Front bumper cover of a floor-cleaning robot; 1,500 a year. Datum: floor under the drive axle, z up, robot drives toward −y.

- Slides back 6 mm when touched, under a steel sheet whose underside is at z = 148.
- Hangs from four slide blocks that stand on it at z = 147.4, at (±136, −305) and (±136, −258). M5 screws come from below.
- Two springs, 10 mm outside, press it forward at x = ±92, z = 126. Their front ends are at y = −331; each gives 17 to 43 N.
- Covers two upright motors, 36 mm in diameter, at (±184, −261), from z = 50 up. Brushes under them stay below z = 22 beyond 40 mm from that axis.
- The floor tool's ends start at y = −197; stay ahead of them.
- Takes 300 N rearward at z = 86, and knocks near the floor. Must clear 10 mm sills.

A bumper that is hit daily needs a tough skin, and this one wraps round two motors. I mould it in PC-ABS with a 3 mm wall. The walls widen toward the floor, so the part leaves its core in one straight draw without slides.

The lower edge is at z = 30, above the sills and the brush tufts. Low toes at the front corners reach y = −379, farther than the rest, so a low obstacle there meets the bumper first. Dished pods stand above the toes.

The top flange carries the four 5.5 mm screw holes. A knock on the front wall would bend that flange, so two 2 mm ribs on each side run from the wall back past the blocks, 18 mm apart, and lead the force to them.

The spring seats are cups open downward. They hold the coils sideways and still come straight out of the mould.

CAD program (CadQuery, mm):

```python
"""Skirt."""

import math
import cadquery as cq


def both(half):
    """The left half of an outline, completed by its mirror image."""
    return [*half, *[(-c[0], *c[1:]) for c in reversed(half) if c[0]]]


def pairs(spots):
    """Each spot on the left, and its twin on the right."""
    return [(s * p[0], *p[1:]) for s in SIDES for p in spots]


def oblong(u0, u1, v0, v1, r=0):
    return [(u0, v0, r), (u1, v0, r), (u1, v1, r), (u0, v1, r)]


WALL = 3  # moulded covers
THICK = 3
CLEAR = {2.5: 2.9, 2.9: 3.3, 3: 3.4, 3.5: 3.9, 4: 4.5, 4.8: 5.3, 5: 5.5, 6: 6.6}  # clearance hole for each screw
SIDES = (1, -1)  # left, right
Z = cq.Vector(0, 0, 1)
PLATE_Z = 148  # underside of the base plate
PLATE_TOP = PLATE_Z + THICK
SKIRT_Z, LIP_Z, POD_Z, SKIRT_TOP = 30, 44, 86, PLATE_Z - 0.6
SKIRT_END = -238
SKIRT_HIGH = both([(0, -362, 700), (160, -335, 130), (214, -293, 12), (217, -100, 0)])
SKIRT_LOW = both([(0, -366, 700), (166, -339, 130), (227, -295, 14), (222, -100, 0)])
SKIRT_MOUTH = both([(116, -328, 4), (116, -243, 6), (156, -243, 6), (156, -312, 6), (205, -288, 10), (205, -90, 0)])
LIP = 3.5
POD = [(175, -350, 27), (233, -350, 29), (229, -100, 0), (175, -100, 0)]
POD_DISH = (206, -327.5, 36, 2)  # x, y, radius, depth
POD_BLEND = 5
TOE_LOW = [(100, -330, 0), (166, -379, 90), (239, -379, 20), (222, -100, 0), (100, -100, 0)]
TOE_HIGH = [(160, -318, 0), (180, -348, 30), (231, -348, 27), (217, -100, 0), (160, -100, 0)]
TOE_RISE = 16
PUCKS = pairs([(136, -305), (136, -258)])
SPRING_X = 92
SPRING_Z = 126
SPRING_Y = -331
SPRING_D = 10


def outline(corners, z, inset=0):
    """A closed wire at height z through corners (x, y, radius), moved inward by inset."""
    pts = [cq.Vector(c[0], c[1], z) for c in corners]
    hand = math.copysign(1, sum(a.cross(b).z for a, b in zip(pts, pts[1:] + pts[:1])))
    turns = []
    for k, c in enumerate(corners):
        a, b = (pts[k] - pts[k - 1]).normalized(), (pts[(k + 1) % len(pts)] - pts[k]).normalized()
        at = pts[k] + Z.cross(a + b) * (hand * inset / (1 + a.dot(b)))
        r = max(c[2] - inset * hand * math.copysign(1, a.cross(b).z), 0.5) if len(c) > 2 and c[2] else 0
        half = math.acos(a.dot(b)) / 2
        reach = r * math.tan(half)
        middle = at + (b - a).normalized() * (r * (1 / math.cos(half) - 1))
        turns.append((at - a * reach, middle, at + b * reach, r))
    edges = []
    for (start, middle, end, r), after in zip(turns, turns[1:] + turns[:1]):
        if r:
            edges.append(cq.Edge.makeThreePointArc(start, middle, end))
        if (after[0] - end).Length > 1e-6:
            edges.append(cq.Edge.makeLine(end, after[0]))
    return cq.Wire.assembleEdges(edges)


def is_flat(face):
    """Whether the whole rim of a ruled face lies in one plane."""
    at, normal = face.Center(), face.normalAt()
    rim = [e.positionAt(t) for e in face.Edges() for t in (0, 0.5, 1)]
    return all(abs((p - at).dot(normal)) < 1e-6 for p in rim)


def ruled(*wires):
    """A solid ruled from wire to wire; its flat sides are true planes."""
    faces = cq.Solid.makeLoft(list(wires), True).Faces()
    faces = [cq.Face.makeFromWires(f.outerWire()) if f.geomType() == "BSPLINE" and is_flat(f) else f for f in faces]
    return cq.Solid.makeSolid(cq.Shell.makeShell(faces))


def tapered(corners, *steps):
    """A body through steps (height, inset)."""
    return ruled(*[outline(corners, h, inset) for h, inset in steps])


def block(x0, x1, y0, y1, z0, z1):
    return cq.Solid.makeBox(x1 - x0, y1 - y0, z1 - z0, cq.Vector(x0, y0, z0))


def rounded(body, r):
    """The body with the rim of its top face rounded."""
    return body.fillet(r, body.faces(">Z").Edges())


def blended(body, r, where):
    """The body with those of its creases rounded whose middles lie where."""
    body, creases = body.Solids()[0], []
    for edge in body.Edges():
        a, *b = edge.ancestors(body, "Face").Faces()
        if not b:
            continue
        p = edge.positionAt(0.5)
        if where(p) and math.degrees(a.normalAt(p).getAngle(b[0].normalAt(p))) > 20:
            creases.append(edge)
    return body.fillet(r, creases)


def skirt_body(inset):
    """The skirt's outer body, or the room at inset under its skin."""
    foot = SKIRT_Z - 5 - inset
    body = ruled(outline(SKIRT_LOW, foot, inset), outline(SKIRT_HIGH, SKIRT_TOP - inset, inset))
    body = rounded(body, 5 - inset)
    lip = tapered(SKIRT_LOW, (foot - 1, inset - LIP), (LIP_Z - 2 - inset / 2, inset - LIP + 1), (LIP_Z + 1 - inset / 2, inset + 4))
    pod = rounded(tapered(POD, (foot - 2, inset - 1), (POD_Z - inset, inset + 1)), 9 - inset)
    x, y, r, depth = POD_DISH
    pod = pod.cut(cq.Workplane("XZ", origin=(x, y, POD_Z + r - depth)).sphere(r + inset).val())
    body = body.fuse(pod, pod.mirror("YZ"))
    body = body.intersect(block(-300, 300, -450, SKIRT_END + 15, foot + 1, PLATE_TOP)).clean()
    body = blended(body, POD_BLEND + inset, lambda p: p.y < SKIRT_END + 14 and p.z > foot + 2)
    toe = ruled(
        outline(TOE_LOW, foot - 3, inset - 0.3),
        outline(TOE_LOW, LIP_Z - 2.5 - inset * 0.6, inset + 0.5),
        outline(TOE_LOW, LIP_Z - 0.5 - inset, inset + 2.5),
        outline(TOE_HIGH, LIP_Z + TOE_RISE - inset, inset),
    )
    return body.fuse(lip, toe, toe.mirror("YZ"))


top = SKIRT_TOP - WALL / 2
part = cq.Workplane(obj=skirt_body(0)).cut(skirt_body(WALL))

part = part.cut(block(-300, 300, -450, 0, 0, SKIRT_Z))
part = part.cut(
    cq.Workplane("YZ", origin=(-300, 0, 0))
    .polyline([(SKIRT_END + 2, 0), (SKIRT_END - 1, 200), (0, 200), (0, 0)])
    .close()
    .extrude(600)
)
part = part.cut(cq.Solid.extrudeLinear(outline(SKIRT_MOUTH, SKIRT_TOP - WALL - 0.5), [], cq.Vector(0, 0, 10)))
part = part.cut(cq.Workplane("XY", origin=(0, 0, SKIRT_TOP)).pushPoints(PUCKS).circle(CLEAR[5] / 2).extrude(-WALL))

(x, front), (_, back) = PUCKS[:2]  # ribs that carry a knock to the pucks
side = (
    cq.Workplane("YZ", origin=(-200, 0, 0))
    .polyline([(-360, top - 42), (front, top - 36), (back + 10, top - 9), (back + 10.5, top), (-360, top)])
    .close()
    .extrude(400)
    .intersect(skirt_body(WALL / 2))
)
for u, _ in pairs([(x - 9, 0), (x + 9, 0)]):
    rib = tapered(oblong(u - 1, u + 1, -370, 0), (top - 43, 0.4), (top + 1, 0))
    part = part.union(cq.Workplane(obj=rib).intersect(side))

for s in SIDES:  # spring seats, open downward
    x, r = s * SPRING_X, SPRING_D / 2 + 0.6
    cup = [
        (x - r - 2, SPRING_Y - 2.4),
        (x + r + 2, SPRING_Y - 2.4),
        (x + r + 2, SPRING_Y + 2.6),
        (x + r, SPRING_Y + 2.6),
        (x + r, SPRING_Y),
        (x - r, SPRING_Y),
        (x - r, SPRING_Y + 2.6),
        (x - r - 2, SPRING_Y + 2.6),
    ]
    part = part.union(cq.Workplane(obj=tapered(cup, (SPRING_Z - 8, 0.25), (top, -0.05))))

result = part
```
